A turning table carries wafers from an open loading bay into a wet grinding chamber. The chamber has a flat stainless lid. We need a fixed screen that hangs from the lid and keeps spray out of the bay.

Datum: the table's axis and the lid's underside. While the table stands still, two upright partitions on it point to 210° and 330°, and the screen should continue them upward. Their tops are 112 below the lid. Nothing on the table stands higher as it turns. The chamber's side walls have their inner faces 424 left and right of the axis. Fixed baffles, on the same two lines near the walls, reach up to 108.5 below the lid.

The screen sees water and grit but no real load. 30 a year.

The screen has to follow two lines that meet at the axis at 120°, so one strip with a single fold does it, with no joint in the middle to leak. I use 1.9 mm 304 sheet, laser-cut and folded with an inside radius of 1.9. It is welded by its upper edge under the lid, and the fold makes it stand stiffly.

Height is the size that matters. At 108 it clears the moving partitions by 4 and the fixed baffles by 0.5. A closer edge over the table would risk a touch, while 4 mm still stops most of the spray.

Each leg is 486 long from the corner. Its square-cut end stops nearly 3 short of the side wall, so the lid can be lowered in without scraping.

The model, in OpenSCAD:

```openscad
// Hood apron.

$fn = 96;

SHEET = 1.9;
WORK_Z = 220; // where the wafers lie on the table; this and the next two are heights over the top of the machine's base

PAN_RIM = WORK_Z + 10;
HOOD_Z = 338;

LEG = 486;        // length of each leg along the middle of the sheet
SLOPE = 30;       // fall of each leg from the ridge
BEND_R = SHEET;   // inside radius of the bend

function polar(r, angle) = [r * cos(angle), r * sin(angle)];

// Points of an arc about the bend's centre, from the left leg to the right
function bend(r) =
    let (centre = [0, -(BEND_R + SHEET / 2) / cos(SLOPE)],
         steps = ceil($fn * 2 * SLOPE / 360))
    [for (i = [0 : steps]) centre + polar(r, 90 + SLOPE - 2 * SLOPE * i / steps)];

// One face of the sheet, offset by side from its middle, with its bend radius
function face(side, r) = concat(
    [polar(LEG, 180 + SLOPE) + polar(side, 90 + SLOPE)],
    bend(r),
    [polar(LEG, -SLOPE) + polar(side, 90 - SLOPE)]
);

function reversed(points) = [for (i = [len(points) - 1 : -1 : 0]) points[i]];

module folded() {
    polygon(concat(
        face(SHEET / 2, BEND_R + SHEET),
        reversed(face(-SHEET / 2, BEND_R))
    ));
}

translate([0, 0, PAN_RIM - HOOD_Z])
    linear_extrude(height = HOOD_Z - PAN_RIM)
        folded();
```
